Behind the front of a bench-top cable stripper, a round blade moves up and down between two uprights. This part keeps fingers off it from the front, above the cable. Heights are from the bench, x from the middle.

- The frame's front is flat, 90 mm wide, and ends at 232 mm. The gap between the uprights is 64 mm.
- M4 threads, 11 mm deep: one in each upright at x ±39, height 119 mm, and one in the top plate at x 0, height 223 mm. The screws are M4 x 12.
- The thickest cable enters below, its top at 111.1 mm, and must run straight.
- A panel slides up behind, 0.9 mm back from the frame's front.
- The user can see the blade's position through the part.
- It meets hands and stray cable ends, in dry sheds with dust and copper chips.
- 4,000 machines a year, one in each.

The blade must be covered yet stay visible, so this is a clear acrylic sheet. Laser cutting gives outline and holes in one step and needs no mould for 4,000 a year.

The sheet is 90 mm wide, like the frame, and 119.5 mm high. With its top flush at 232 mm, the lower edge stands at 112.5 mm, which leaves 1.4 mm over the thickest cable. It is flat all over, because the panel passes only 0.9 mm behind the frame's front and a rib 1 mm high there would catch it.

At 3 mm thick it leaves 9 mm of an M4 x 12 screw in the frame, short of the thread's end at 11 mm. The three threads sit in three separate parts, so the holes are 4.5 mm and take up small errors between them. The lower pair is 6.5 mm above the edge, close to where cable ends knock. Each has 3.75 mm of acrylic out to the side. The corners are rounded to 2 mm for the hand.

The model, in CadQuery:

```python
"""Guard, lying flat. Y is its height, from the lower edge, which stands 112.5 mm above the bench."""

import cadquery as cq

BASE_T = 16
INSIDE, SIDE_T, SIDE_H, TOP_T = 64, 13, 198, 18
FRAME_W = INSIDE + 2 * SIDE_T
TOP_Z = BASE_T + SIDE_H
GUARD_R = 2
GUARD_T = 3
GUARD_HOLE = 4.5
GUARD_H = 119.5
GUARD_Z = TOP_Z + TOP_T - GUARD_H
GUARD_SCREW_X, GUARD_SCREW_Z = 39, 119
GUARD_SCREWS = [(-GUARD_SCREW_X, GUARD_SCREW_Z), (GUARD_SCREW_X, GUARD_SCREW_Z), (0, TOP_Z + TOP_T / 2)]

guard = (
    cq.Workplane("XY")
    .box(FRAME_W, GUARD_H, GUARD_T, centered=(True, False, False))
    .edges("|Z")
    .fillet(GUARD_R)
    .faces(">Z")
    .workplane(origin=(0, 0, 0))
    .pushPoints([(x, z - GUARD_Z) for x, z in GUARD_SCREWS])
    .hole(GUARD_HOLE)
)

result = guard
```
